- Fixed core of a field robot's steering unit: holds the upper kingpin bearing, covers the greased gear, carries the gear motor. Outdoors; 100 a year.
- Datum: steering axis at the underside; x away from the robot, z up.
- Load: 2.5 kN up the axis, with 900 N at the floor, z −573, along x or, as the wheel steers, any other level way.
- Frame: pads at x −60, z 29 to 99; M8 at y ±44, z 40 and 89; 6 mm dowels at y ±44, z 65.
- Upper bearing: 55 × 17, shoulder at z 74; seal 55 × 7 above.
- Lower bearing housing: spigot 115.9 × 3, M6 at x, y ±47.
- Gear: 112.5 across, z 5 to 21; hub and clip 52 across, to z 29.
- Gearhead: axis y 68.75, flange 62 square, pilot 40, M5 on 70, shaft 28 long, ending at z 6; pinion on it 30 across, z 4 to 30.
- Controller plate: x 60; M5 at y ±43, z 27.
- Sensor bracket: z 100; M4 at x −54, y ±11.
- Room: y ±105.

Bearing seat, gear centre and frame face must stay true to each other, so I mill them in one block of 6061-T6, in two set-ups, with the end holes drilled in a jig.

A deck 34 mm thick puts the gearhead's shaft end at z 6. From below it is hollowed to 116 mm across and 24 deep for the gear, and 56 across and 33 deep for its hub. That leaves 10 mm over the gear, but only 2 mm of side wall at the flats, which keeps grease in and carries little.

Above the deck stands a boss of 70 mm across. The upper bearing takes at most 900 × 573 / 74 = 7.0 kN, with 7.5 mm of wall round it. A 24 mm web joins the boss to the frame pads. The lower two M8 screws work 59 mm below the pads' upper edge: (900 × 0.672 + 2,500 × 0.060) / (2 × 0.059) = 6.4 kN each. The web gives them thread over its full 24 mm.

With the wheel steered sideways, the 900 N twists the frame joint instead, by 900 × 0.638 = 574 N m. Four M8 screws drawn to 11 kN each, 50 mm from the middle, grip with 4 × 11 × 0.15 × 50 = 330 N m. The dowels, 88 mm apart, take the other 244 N m, or 2.8 kN each. With their share of the 2.5 kN and the 900 N that is 4.1 kN at most, 146 MPa in shear, which a steel pin stands.

The model, in build123d:

```python
"""Steering carrier."""

import functools
import math
from build123d import *

PITCH = {3: 0.5, 4: 0.7, 5: 0.8, 6: 1, 8: 1.25, 10: 1.5}  # ISO 261 coarse
DOWEL_TIGHT = 5.98
EDGE = 0.5  # lead-in chamfer
SPINE_SCREW_Y = 44
SPINE_SCREW_Z = (613, 662)
SPINE_DOWEL_Z = 638
CARRIER_Z, CARRIER_HALF, CARRIER_R, CARRIER_DECK, CARRIER_H = 573, 60, 10, 34, 100
BOSS_R, WEB_T, WEB_Y, WEB_R, PAD_X, PAD_Y = 35, 24, 54, 9, 33, 101
GEAR_ROOM_D, GEAR_ROOM_H, HUB_ROOM_D, HUB_ROOM_H, THROAT_D, PINION_FLOOR = 116, 24, 56, 33, 49, 2.5
HOUSING_SCREW = 47
UPPER_BEARING = (30, 55, 17, 17, 13, 5.9, 19, 16, 14.06, -76.8, 87.4)
FLANGE_Z = 530
UPPER_SEAT = 117
P7 = 0.04
MODULE = 1.25
GEAR_TEETH = 88
PINION_TEETH = 22
GEAR_CENTRES = MODULE * (GEAR_TEETH + PINION_TEETH) / 2
GEARHEAD_PILOT = 40
GEARHEAD_PCD = 70
HOME_SCREW = (-54, 11)
MOUNT_SCREW = (43, 600)
DOWN = (Align.CENTER, Align.CENTER, Align.MAX)


def at(point, way=(0, 0, 1), x_dir=None):
    """A place whose z points along way."""
    return Plane(origin=point, z_dir=way, x_dir=x_dir).location


def ring(across, count, start=0):
    """Points evenly spaced on a circle."""
    return [(across / 2 * math.cos(a), across / 2 * math.sin(a)) for a in (math.radians(start + 360 * k / count) for k in range(count))]


def square(half):
    return [(x, y) for x in (-half, half) for y in (-half, half)]


def mirrored(half):
    """An outline from its +x half, listed upward."""
    return [*half, *[(-x, y) for x, y in half[::-1]]]


def rounded(points, radii=0):
    """A face from corner points, with one radius or a radius for each corner."""
    radii = list(radii) if isinstance(radii, (list, tuple)) else [radii] * len(points)
    area = sum(a[0] * b[1] - b[0] * a[1] for a, b in zip(points, [*points[1:], points[0]]))
    with BuildSketch() as face:
        Polygon(*(points if area > 0 else points[::-1]), align=None)
        for point, radius in zip(points, radii):
            if radius:
                fillet(face.vertices().sort_by_distance(point)[0], radius)
    return face.sketch


def lathe(profile):
    """A solid of revolution about z from (radius, z) corners."""
    with BuildPart() as solid:
        with BuildSketch(Plane.XZ):
            add(rounded(profile))
        revolve(axis=Axis.Z)
    return solid.part


def drill_depth(d, thread):
    return thread + 3 * PITCH[d]


@functools.cache
def tapped(d, thread):
    """A blind tapped hole, down from z = 0, with its drilled run-out and point."""
    core, depth = (d - PITCH[d]) / 2, drill_depth(d, thread)
    return lathe([(0, 0), (d / 2, 0), (d / 2, -thread), (core, -thread), (core, -depth), (0, -depth - core * math.tan(math.radians(20)))])


@functools.cache
def bored(d, depth, lead=EDGE):
    """A bore with a lead-in, down from z = 0."""
    return lathe([(0, 0), (d / 2 + lead, 0), (d / 2, -lead), (d / 2, -depth), (0, -depth)])


SPINE_SCREWS = [(y, z) for y in (-SPINE_SCREW_Y, SPINE_SCREW_Y) for z in SPINE_SCREW_Z]
SPINE_DOWELS = [(y, SPINE_DOWEL_Z) for y in (-SPINE_SCREW_Y, SPINE_SCREW_Y)]
GEARHEAD_SCREWS = [(x, y + GEAR_CENTRES) for x, y in ring(GEARHEAD_PCD, 4, 45)]
HOME_SCREWS = [(HOME_SCREW[0], y) for y in (-HOME_SCREW[1], HOME_SCREW[1])]
MOUNT_SCREWS = [(y, MOUNT_SCREW[1]) for y in (-MOUNT_SCREW[0], MOUNT_SCREW[0])]
UPPER_CUP = FLANGE_Z + UPPER_SEAT - CARRIER_Z  # its shoulder, above the carrier's underside
HOUSING_THREAD = 15
MOUNT_THREAD = 11
HOME_THREAD = 10


def carrier_outline():
    half = [(CARRIER_HALF, -CARRIER_HALF), (CARRIER_HALF, CARRIER_HALF), (PAD_X, CARRIER_HALF), (PAD_X, PAD_Y)]
    return rounded(mirrored(half), [CARRIER_R, CARRIER_R, WEB_R, 6, 6, WEB_R, 4, 4])


def carrier_tower():
    web_x = WEB_T - CARRIER_HALF
    half = [(0, -BOSS_R), (web_x, -BOSS_R), (web_x, -WEB_Y), (-CARRIER_HALF, -WEB_Y)]
    with BuildSketch() as outline:
        add(rounded([*half, *[(x, -y) for x, y in half[::-1]]], [0, WEB_R, 2, 0, 0, 2, WEB_R, 0]))
        Circle(BOSS_R)
    return outline.sketch


with BuildPart() as part:
    extrude(carrier_outline(), amount=CARRIER_DECK)
    extrude(carrier_tower(), amount=CARRIER_H)
    with Locations(Rot(180, 0, 0)):
        add([bored(GEAR_ROOM_D, GEAR_ROOM_H), bored(HUB_ROOM_D, HUB_ROOM_H)], mode=Mode.SUBTRACT)
        with Locations(*square(HOUSING_SCREW)):
            add(tapped(6, HOUSING_THREAD), mode=Mode.SUBTRACT)
    with Locations((0, 0, CARRIER_H)):
        Hole(THROAT_D / 2)
        add(bored(UPPER_BEARING[1] - P7, CARRIER_H - UPPER_CUP), mode=Mode.SUBTRACT)
        with Locations(*HOME_SCREWS):
            add(tapped(4, HOME_THREAD), mode=Mode.SUBTRACT)
    with Locations((0, 0, CARRIER_DECK)):
        with Locations((0, GEAR_CENTRES)):
            add(bored(GEARHEAD_PILOT, CARRIER_DECK - PINION_FLOOR), mode=Mode.SUBTRACT)
        with Locations(*GEARHEAD_SCREWS[:2]):
            add(tapped(5, MOUNT_THREAD), mode=Mode.SUBTRACT)
        with Locations(*GEARHEAD_SCREWS[2:]):
            Cylinder(5 / 2, CARRIER_DECK - GEAR_ROOM_H, align=DOWN, mode=Mode.SUBTRACT)  # M5
    with Locations(*[at((-CARRIER_HALF, y, z - CARRIER_Z), (-1, 0, 0)) for y, z in SPINE_SCREWS]):
        Hole(8 / 2, depth=WEB_T + 1)  # M8
    with Locations(*[at((-CARRIER_HALF, y, z - CARRIER_Z), (-1, 0, 0)) for y, z in SPINE_DOWELS]):
        Hole(DOWEL_TIGHT / 2, depth=WEB_T + 1)
    with Locations(*[at((CARRIER_HALF, y, z - CARRIER_Z), (1, 0, 0)) for y, z in MOUNT_SCREWS]):
        add(tapped(5, MOUNT_THREAD), mode=Mode.SUBTRACT)

result = part.part
```
